In a lever-operated dividing head, pawls push a 24-notch wheel round and keep it from turning back; each head has two, so 2,000 are needed a year, and one shape should serve both places, mounted from either face. From the wheel's centre, with x through the middle of a notch, the pivot is a shoulder screw 8 mm in diameter and 12 mm long at (59.5, 30), and a fixed 10 mm post stands at (54.8, 49.6). The wheel has a radius of 56 mm and notches 7 mm wide at the rim, with flanks at 7.5° that run 6 mm deep; the pawl pushes the flank away from the pivot with up to 500 N and rides over the teeth the other way, in oil, urged in by a 6 mm spring of 6 N from the post, and it mustn't drop further when the wheel is absent.

The pawl works as a short strut. Its nose goes 3.5 mm into the notch and lies flat on the far flank. The 500 N then passes 0.9 mm to the side of the pivot that draws the nose in, so the spring only has to bring it there. Behind the nose a ramp lets the next tooth lift it out.

A heel on the other side of the pivot has a 6.2 mm pocket, 5 mm deep, for the spring, which acts 9 mm from the pivot. Beside it a 5 mm wide finger rests against the post, so the nose stays ready to enter a notch.

I mill the profile from C45, 11.8 mm thick for 0.2 mm of play on the screw, with rounded inside corners for the cutter. Both faces are plain, so either can lie on the mounting. The nose is hardened against wear, the bore honed to 8.03 mm, and the pawl blackened.

CAD program (FreeCAD, mm):

```python
"""Pawl, with the origin at the middle of its pivot, not of the wheel, and one face on z = 0."""

import FreeCAD as App
import Part
from FreeCAD import Vector
from math import radians, sin, tan

WHEEL_R = 56
NOTCH_WIDTH = 7
FLANK = 7.5
PIVOT = Vector(59.5, 30, 0)
PIVOT_D = 8
PIVOT_LENGTH = 12
PAWL_THICK = 11.8
PAWL_TIP, PAWL_BACK, PAWL_KNEE, NOSE_PLAY = 52.5, 62, 7, 1.2
HEEL_ANGLE, HEEL, HEEL_TOP, SPRING_ARM = 40, 8, 14, 9
FINGER, FINGER_WIDTH = 22, 5  # rests on the spring post, so that the nose stands ready to enter a notch
POCKET_D = 6.2
HEEL_POCKET = 5
POST_D = 10


def rounded(corners):
    """Outline through (point, corner radius); radius 0 leaves the corner sharp."""
    arcs, ends = [], []
    for i, (point, radius) in enumerate(corners):
        if radius == 0:
            arcs.append(None)
            ends.append((point, point))
            continue
        before = (corners[i - 1][0] - point).normalize()
        after = (corners[(i + 1) % len(corners)][0] - point).normalize()
        half = before.getAngle(after) / 2
        inward = (before + after).normalize()
        start = point + before * (radius / tan(half))
        middle = point + inward * (radius / sin(half) - radius)
        end = point + after * (radius / tan(half))
        arcs.append(Part.Arc(start, middle, end).toShape())
        ends.append((start, end))

    edges = []
    for i, arc in enumerate(arcs):
        edges.append(Part.LineSegment(ends[i - 1][1], ends[i][0]).toShape())
        if arc:
            edges.append(arc)
    return Part.Face(Part.Wire(edges))


def flank(radius):
    """Half the width of a notch at this radius of the wheel."""
    return NOTCH_WIDTH / 2 - (WHEEL_R - radius) * tan(radians(FLANK))


def heel(out, back, z=0):
    """A point of the pawl's heel, from its pivot."""
    return App.Rotation(Vector(0, 0, 1), HEEL_ANGLE).multVec(Vector(out, back, z))


def pawl_outline():
    """The nose bears on one flank of a notch; the ramp behind it rides over the other's corner."""
    land = Vector(PAWL_TIP, 0.8 - flank(PAWL_TIP), 0)
    corner = Vector(WHEEL_R, flank(WHEEL_R) - NOSE_PLAY, 0)
    knee = land + (corner - land) * ((PAWL_KNEE - land.y) / (corner.y - land.y))
    nose = [
        (Vector(PAWL_BACK, -flank(PAWL_BACK), 0), 2),
        (Vector(PAWL_TIP, -flank(PAWL_TIP), 0), 0),
        (land, 0),
        (knee, 6),
    ]
    rest = SPRING_ARM - POST_D / 2
    tail = [
        (heel(-HEEL, -HEEL), 6),
        (heel(-HEEL, HEEL / 2), HEEL),
        (heel(rest - FINGER_WIDTH, FINGER), 3),
        (heel(rest, FINGER), 1),
        (heel(rest, HEEL), 3.5),
        (heel(HEEL_TOP, HEEL), 1),
        (heel(HEEL_TOP, -2), 4),
    ]
    return rounded([(point - PIVOT, radius) for point, radius in nose] + tail)


pawl = pawl_outline().extrude(Vector(0, 0, PAWL_THICK))
pivot_hole = Part.makeCylinder((PIVOT_D + 0.03) / 2, PAWL_THICK + 2, Vector(0, 0, -1))
heel_seat = heel(SPRING_ARM, HEEL - HEEL_POCKET, PIVOT_LENGTH / 2)
pocket = Part.makeCylinder(POCKET_D / 2, HEEL, heel_seat, heel(0, 1))

result = pawl.cut(pivot_hole).cut(pocket)
Part.show(result)
```
